We need the link between a steel rotor shaft and its propeller on a toy drone. Heights are measured up from the top face of the shaft's upper bush.
- Shaft: 1.3 mm and knurled from 0.4 to 7.0 mm, where it ends; 1.5 mm thick up to 0.1 mm, with a cone between.
- Leave about 0.2 mm to the bush, without a gauge.
- Propeller hub: from 0.5 to 18.2 mm, 5.5 mm outside at its foot. Its bore will be made to suit this part.
- The propeller is held from above by a 1.4 x 5 mm thread-forming screw, whose head bears at 15 mm. Customers undo it to change propellers.
- Torque 3.8 mN m, 5.6 at peak, in either direction.
- A knock of 10 N sideways at the hub's top.
- 400,000 a year, four per toy.

The propeller must come off while this piece stays on the shaft, so the two joints differ. Below is a press fit: a blind 1.24 mm bore on the 1.3 mm knurl. Its floor meets the shaft's end, which puts the foot 0.2 mm above the bush. Above, the propeller slides over a stem that tapers by 0.6° a side from 3.6 mm, and a flat over the last 4 mm carries the torque both ways, so the screw only holds the propeller down.

The stem ends at 13.5 mm, 1.5 mm under the screw's head, with a 1.12 mm pilot hole 4.2 mm deep. Between the two bores 2.3 mm stays solid.

The knock gives 10 N x 11.2 mm = 112 N mm at the shaft's end, about 28 MPa in the stem even without help from the hub. Acetal yields near 65 MPa. It is moulded and gated at the foot.

The model, in FreeCAD:

```python
"""Adapter. The top face of the shaft's upper bush lies at z = 40."""

import math
import FreeCAD as App
import Part
from FreeCAD import Vector

RIB_DRAFT = 0.6
SCREW_L = 5
PROP_SCREW_D = 1.4
GRIP = 0.06
BASE_TOP = 40
SHAFT_Z = 23
SHAFT_L = 24
STUB_D = 1.3
END_PLAY = 0.2
ADAPTER_D, ADAPTER_TOP, FLAT_L, FLAT_AT = 3.6, 53.5, 4, 1.3
PROP_SEAT = 55


def hole(at, d, z0, z1):
    return Part.makeCylinder(d / 2, abs(z1 - z0), Vector(*at, z0), Vector(0, 0, z1 - z0))


def bore(d, z0, z1, lead=0.3):
    """A bore along z with a lead-in at z0."""
    way = math.copysign(1, z1 - z0)
    cone = Part.makeCone(d / 2 + lead / 2, d / 2, lead, Vector(0, 0, z0), Vector(0, 0, way))
    return cone.fuse(hole((0, 0), d, z0 + way * lead, z1))


def adapter_body(play):
    """The adapter's outside, with the flat that drives the propeller."""
    z0 = BASE_TOP + END_PLAY
    height = ADAPTER_TOP - z0
    radius = ADAPTER_D / 2 + play
    top_radius = radius - height * math.tan(math.radians(RIB_DRAFT))
    stem = Part.makeCone(radius, top_radius, height, Vector(0, 0, z0))
    flat_l = FLAT_L - 4 * play
    flat = Part.makeBox(ADAPTER_D, 2, flat_l, Vector(-ADAPTER_D / 2, FLAT_AT + play, ADAPTER_TOP - flat_l))
    return stem.cut(flat)


adapter = adapter_body(0)
adapter = adapter.cut(bore(STUB_D - GRIP, BASE_TOP + END_PLAY, SHAFT_Z + SHAFT_L))
adapter = adapter.cut(hole((0, 0), 0.8 * PROP_SCREW_D, ADAPTER_TOP, PROP_SEAT - SCREW_L - 0.7))

result = adapter.removeSplitter()
Part.show(result)
```
